The stem of a valve slides in the bonnet on two plain bearings, and 600 of these are needed each year. Heights are from the face on which the bonnet sits; the skirt around it reaches 6.1 mm lower.

The bonnet is 316 stainless, with an 11.00 mm bore from 1.2 to 23.5 mm. A leak-test hole crosses that bore and must stay open up to 2.25 mm. The two bearings share what remains, one at each end, and should stand as far apart as they can.

The stem is 316L, 7.95 mm in diameter, and moves 2.4 mm for 10,000 strokes. Side load is slight, but the stem's tip hangs 30 mm below the lower bearing and must find its seat, so play matters. The bearings lie on the air side of the seal, are baked at 120 °C and get no later lubrication.

Stainless sliding on stainless tends to seize, so the bearing is bronze, CuSn12, turned from bar.

It is held by a press fit: 11.04 mm outside in the 11.00 mm bore. Pressing closes the inside by about the same 0.04 mm, so I bore it to 8.04 mm and expect 8.00 mm in place. That leaves 0.05 mm of play on the stem without reaming afterwards.

Each bush is 9 mm long. With the lower one starting at 2.5 mm, clear of the test hole, and the upper one ending at 23.5 mm, the pair spans 21 mm and has 3 mm between. The tip, 30 mm below, can then stray by 0.025 + 0.05 × 30/21 = 0.1 mm. Chamfers outside lead the bush into its bore, and those inside lead the stem in.

CAD program (build123d, mm):

```python
"""Guide bush; z = 0 is its own lower end, not the bonnet's face."""

import math
from build123d import *

EDGE = 0.3  # broken edges
STEM_D = 8
BUSH_D = 11
BUSH_L = 9
BUSH_PRESS = 0.04


def outline(*corners, bore=False):
    """(diameter, z) points of a turned outside or bore, from below; a third number chamfers that corner."""
    face = 2 if bore else -2
    path = [(corners[0][0] + face, corners[0][1]), *corners, (corners[-1][0] + face, corners[-1][1])]
    points = []
    for before, (d, z, *size), after in zip(path, corners, path[2:]):
        for other in (before, after) if size else ():
            share = size[0] / math.hypot((other[0] - d) / 2, other[1] - z)
            points.append((d + (other[0] - d) * share, z + (other[1] - z) * share))
        points += [] if size else [(d, z)]
    return points


def section(points):
    """The half section between an outline and its axis."""
    with BuildSketch(Plane.XZ) as half:
        Polygon(*dict.fromkeys([(0, points[0][1]), *[(d / 2, z) for d, z in points], (0, points[-1][1])]), align=None)
    return half.sketch


def band(d0, d1, z, width):
    """The section of a groove or ring."""
    with BuildSketch(Plane.XZ) as ring:
        with Locations((min(d0, d1) / 2, z)):
            Rectangle(abs(d1 - d0) / 2, width, align=Align.MIN)
    return ring.sketch


BUSH_OUT = outline((BUSH_D + BUSH_PRESS, 0, EDGE), (BUSH_D + BUSH_PRESS, BUSH_L, EDGE))
BUSH_IN = outline((STEM_D + BUSH_PRESS, 0, 0.2), (STEM_D + BUSH_PRESS, BUSH_L, 0.2), bore=True)


def make_sleeve(outside, inside, *grooves):
    with BuildPart() as sleeve:
        revolve(section(outside), Axis.Z)
        for cut in (section(inside), *(band(*groove) for groove in grooves)):
            revolve(cut, Axis.Z, mode=Mode.SUBTRACT)
    return sleeve.part


result = make_sleeve(BUSH_OUT, BUSH_IN)
```
